Left wall of a pipetting carriage. Coordinates (y rearward, z up) start at the head's middle and the carriage's lower edge; the inner face is 54.5 mm from centre.
- Three cross members, y 108: 3 mm dowels at z 29, 86, 151; M4 threads 11 above and below each.
- Two head guides: M5 threads at y ±57.5, z 17 and 41; dowels at y ±60.5, z 25 and 33.
- Front plate: M3 at y -68, z 17 and 41.
- Motor bridge: M4 at y ±15, z 149.
- Cover posts, M3: y ±35, z 106.
- Side panel, M3 inserts: (-25, 58), (25, 58), (5, 22).
- Threaded M6 bodies: spring plungers at (±18, 29), a switch at (-36, 20).
- The switch's lead, 1.6 mm thick, comes up outside and crosses inward over the plate at y -48, z 164.
- The wall runs in a tower slot from 53.5 to 60.5 mm off centre.
- Load: 600 N upward at y 0.
- 300 a year.

The slot sets the thickness: 7 mm less 1 mm each side leaves 5 mm. That also sinks an M5 countersunk head, about 3 mm deep, and gives the M6 bodies 5 mm of thread.

Strength is no issue. Near the cross members, 600 N x 103 mm on a section 160 mm high gives 61,800/21,300 = 3 MPa. So the plate stays solid, 190 mm long and 160 mm high, with its front top edge stepped down to z 154, under the switch's lead.

It is laser-cut from 6061 plate. A laser can't hold dowel fits, so those holes are milled in one clamping, along with the outer countersinks. The side panel's three screws are sunk from inside. Each head guide has two dowels; one enters a round hole and the other a slot 0.6 mm longer, pointing at the first. Both then go in even if their spacing is slightly off, and the guides still sit square. The cross members have one dowel each, in plain holes.

The part in CadQuery (millimetres):

```python
"""Left side plate."""

import cadquery as cq

SIDES = (-1, 1)
PLATE_X, PLATE_FRONT, PLATE_BOTTOM, PLATE_TOP = (54.5, 59.5), -72, 10, 170  # side plates
PLATE_STEP = (-30, 154)
CROSS_Y = (103, 113)
SLIDER_Z = (29, 86, 151)
GUIDE_SCREW_Y = 57.5
GUIDE_PIN_Y = 60.5
WEDGE_Z = 29
EJECTORS, EJECTOR_D = [(s * 18, WEDGE_Z) for s in SIDES], 6  # spring plungers
FRONT_T = 8
BRIDGE_Z = (144, 154)
SHELL_SEATS, PANEL_BOSSES = ((-35, 106), (35, 106)), ((-25, 58), (25, 58), (5, 22))
SHELL_SCREW_D = 3
HEAD_SWITCH = (-36, 20)
CONTACT_D = 6
CLEARANCE = {3: 3.4, 4: 4.5, 5: 5.5}

PLATE_T = PLATE_X[1] - PLATE_X[0]

# countersunk screws: thread, then seats in y and z
CROSS_ENDS = 4, [(sum(CROSS_Y) / 2, z + s * 11) for z in SLIDER_Z for s in SIDES]
REAR_GUIDE_ENDS = 5, [(GUIDE_SCREW_Y, WEDGE_Z + s * 12) for s in SIDES]
FRONT_GUIDE_ENDS = 5, [(-GUIDE_SCREW_Y, WEDGE_Z + s * 12) for s in SIDES]
FRONT_ENDS = 3, [(PLATE_FRONT + FRONT_T / 2, WEDGE_Z + s * 12) for s in SIDES]
BRIDGE_ENDS = 4, [(s * 15, sum(BRIDGE_Z) / 2) for s in SIDES]
PANEL_SCREWS = 3, PANEL_BOSSES

CROSS_PINS = [(sum(CROSS_Y) / 2, z) for z in SLIDER_Z]
DOWEL_D = 3 + 0.02  # reamed through, a slip fit: the outer plate comes off its dowels
DOWEL_SLOT = 0.6  # its straight length

inner = cq.Workplane("YZ", origin=(-PLATE_X[0], 0, 0))
outer = cq.Workplane("ZY", origin=(-PLATE_X[1], 0, 0))  # its x is the plate's z

y0, y1, (y, z) = PLATE_FRONT - 2, CROSS_Y[1] + 3, PLATE_STEP
# a third number rounds that corner
edge = [(y1, PLATE_BOTTOM, 2), (y1, PLATE_TOP, 2), (y, PLATE_TOP, 3), (y, z, 3), (y0, z, 6), (y0, PLATE_BOTTOM, 2)]

plate = inner.polyline([p[:2] for p in edge]).close().extrude(-PLATE_T)
for y, z, r in edge:
    plate = plate.edges(cq.selectors.NearestToPointSelector((-sum(PLATE_X) / 2, y, z))).fillet(r)

# Clearance holes, countersunk from outside
for d, seats in (CROSS_ENDS, REAR_GUIDE_ENDS, FRONT_GUIDE_ENDS, FRONT_ENDS, BRIDGE_ENDS):
    plate = (
        plate.copyWorkplane(outer)
        .pushPoints([(z, y) for y, z in seats])
        .cskHole(CLEARANCE[d], 2.24 * d, 90)
    )

# The panel's screws go in from inside
d, seats = PANEL_SCREWS
plate = plate.copyWorkplane(inner).pushPoints(seats).cskHole(CLEARANCE[d], 2.24 * d, 90)

# Of each pair of guide dowels, the second stands in a slot that points at the first
plate = (
    plate.copyWorkplane(inner)
    .pushPoints(CROSS_PINS + [(s * GUIDE_PIN_Y, WEDGE_Z - 4) for s in SIDES])
    .hole(DOWEL_D)
    .copyWorkplane(inner)
    .pushPoints([(s * GUIDE_PIN_Y, WEDGE_Z + 4) for s in SIDES])
    .slot2D(DOWEL_D + DOWEL_SLOT, DOWEL_D, 90)
    .cutBlind(-PLATE_T)
)

# Shell screws, ejectors and the head's switch
for d, points in ((SHELL_SCREW_D, SHELL_SEATS), (EJECTOR_D, EJECTORS), (CONTACT_D, [HEAD_SWITCH])):
    plate = plate.copyWorkplane(inner).pushPoints(points).hole(d)

result = plate
```
